Water must be kept out of the joint between the handle of a car charging connector and the 66 mm flange screwed to its end, at −30 to +50 °C and 20,000 a year. Measured from the connector's axis, y up, the handle offers a rim 2.6 mm wide and about 64 mm across outside, closed at the top by a sill from y 19.5 to 21.5; above the sill the joint may be wet. Studs of 2.7 mm at (±24.4, 10.5) and (±17.5, −20) hold the two faces 1.5 mm apart, 2.9 mm screws, through 3.4 mm holes in the flange, cross the gap at (±22.5, 18) and (±9, −27.5), and a contact carrier 45 mm across with a flat at y 16.5 has to pass through the middle. Behind each stud and screw the handle has a boss, level with the rim and joined to it; those for the screws are 5.8 mm wide, with blind holes.

Both faces are flat and the studs set the gap, so a flat seal is enough. I cut it from 2 mm silicone sheet with a steel-rule die, which costs far less than a mould. In the 1.5 mm gap it is squeezed by a quarter, and silicone stays soft in frost.

The outline is a 65 mm circle cut off at y 21.5, level with the top of the sill, so the gasket covers the sill and leaves the wet space above open. The opening is 47.6 mm across with a flat at y 17.8 and clears the contact carrier by 1.3 mm all round.

Eight 3 mm holes fit the screws and the studs, and these also locate the gasket during assembly. At least 2 mm of sheet remains outside the screw holes. The screws come in from the wet side, so the sheet has to seal round each of them too, on the 1.2 mm between the flange's 3.4 mm hole and the edge of the boss. The narrowest web, 1.3 mm, lies between the stud holes and the opening, so the sheet needs care when it is stripped from the die.

CAD program (build123d, mm):

```python
"""Head gasket."""

from build123d import *

SILL_Z = 21.5
BLOCK_D = 51.6
BLOCK_FLAT = 18.8
FLANGE_R = 33
GASKET_T = 2
GASKET_HOLE = 3
HEAD_SCREWS = [(22.5, 18), (-22.5, 18), (9, -27.5), (-9, -27.5)]
HEAD_STOPS = [(s * x, y) for x, y in ((24.4, 10.5), (17.5, -20)) for s in (1, -1)]  # limit the gasket's squeeze to a quarter
CUT = Mode.SUBTRACT


def flatted(d, flat):
    Circle(d / 2)
    with Locations((0, flat + d / 2)):
        Rectangle(d, d, mode=CUT)


with BuildPart() as part:
    with BuildSketch() as plan:
        flatted(2 * FLANGE_R - 1, SILL_Z)
        with BuildSketch(mode=CUT):
            flatted(BLOCK_D - 4, BLOCK_FLAT - 1)
        fillet(plan.vertices().filter_by_position(Axis.Y, 1, FLANGE_R), 1)
        with Locations(HEAD_SCREWS + HEAD_STOPS):
            Circle(GASKET_HOLE / 2, mode=CUT)
    extrude(amount=GASKET_T)

result = part.part
```
